The finger joints of an artificial hand turn on hollow pivots. This part closes a pivot's open end and must come out with a plain screwdriver when a finger is serviced. Distances are from the pivot's axis and the cheek's outer face.

- Pivot: a 4 mm sleeve tapped M2.5, 6 mm deep; its end lies 0.1 mm below the floor of the cheek's recess.
- Cheek: a round recess 9 mm across and 1.25 mm deep, which this part should fill without standing out noticeably. At the middle joints, half of the total, the cheek is the ear of a nylon cover, and the recess is only about 0.95 mm deep at its centre.
- Beside some pivots is a loose 2 mm pin in a hole centred 4.9 mm from the axis. This part must keep it in.
- Load: clamping, and a 16 N side push from the finger; the sleeve carries the rest.
- Worn outdoors and against skin.
- 1,600 a year.

The loose pin decides the head. Its hole begins 3.9 mm from the axis, so the head must be wider than 7.8 mm to cover any of it. A stock M2.5 button head is only 4.7 mm. This one is 8.5 mm, which overlaps the hole by about 0.4 mm and still drops into the 9 mm recess. At 1.3 mm high it ends practically flush at the knuckles. At the middle joints it stands about 0.35 mm proud at its centre and more toward its edge, which misses the brief. The covers' designer is therefore asked to build their ears out round the recess, by 0.3 mm at the pivot's axis and up to about 0.8 mm at the rim, until it is 1.25 mm deep there too. The head then ends as flush as at the knuckles, and 2.1 mm is left between the ears of neighbouring fingers.

The part is round apart from its slot, so it is turned, from 316L stainless. 303 cuts more cleanly, but the sulphur that helps it do so also lets sweat pit it and draw out nickel, which can inflame allergic skin. 316L cuts more slowly, but stands weather and sweat. It also galls more readily in the stainless sleeve, so the thread goes in wet with medium thread lock, the grade that hand tools undo. The sleeve's own head lies just as bare at the pivot's other end, so its designer is asked for 316L too. The screwdriver slot is 1 mm wide and 0.6 mm deep, leaving 0.7 mm of head beneath it.

The shank is 5 mm long. Its first millimetre is relieved to 1.9 mm, so the head seats without the thread's run-out in the way. Four millimetres of thread then engage, 1.6 diameters, and the tip stays clear of the end of the tapping. The sleeve ends below the recess's floor, so the head clamps the cheek.

The model, in OpenSCAD:

```openscad
// Pivot screw, turned from 316L. Its head bears on z = 0, the floor of the cheek's recess, and its shank points down.

$fn = 96;

PIVOT_HEAD = 8.5;
PIVOT_HEAD_HIGH = 1.3;
PIVOT_THREAD = 2.5;
PIVOT_SCREW_LONG = 5;
PIVOT_RELIEF = 1;
PIVOT_SLOT = [1, 0.6];

eps = 0.01;

r = PIVOT_THREAD / 2;
head = PIVOT_HEAD / 2;
wide = PIVOT_SLOT[0];
deep = PIVOT_SLOT[1];

module screw() {
    difference() {
        rotate_extrude()
            polygon([
                [0, PIVOT_HEAD_HIGH],
                [head - 0.6, PIVOT_HEAD_HIGH],
                [head, PIVOT_HEAD_HIGH - 0.5],
                [head, 0],
                [r - 0.3, 0],
                [r - 0.3, -PIVOT_RELIEF],
                [r, -PIVOT_RELIEF],
                [r, 0.3 - PIVOT_SCREW_LONG],
                [r - 0.3, -PIVOT_SCREW_LONG],
                [0, -PIVOT_SCREW_LONG]
            ]);
        translate([-5, -wide / 2, PIVOT_HEAD_HIGH - deep])
            cube([10, wide, deep + eps]);
    }
}

screw();
```
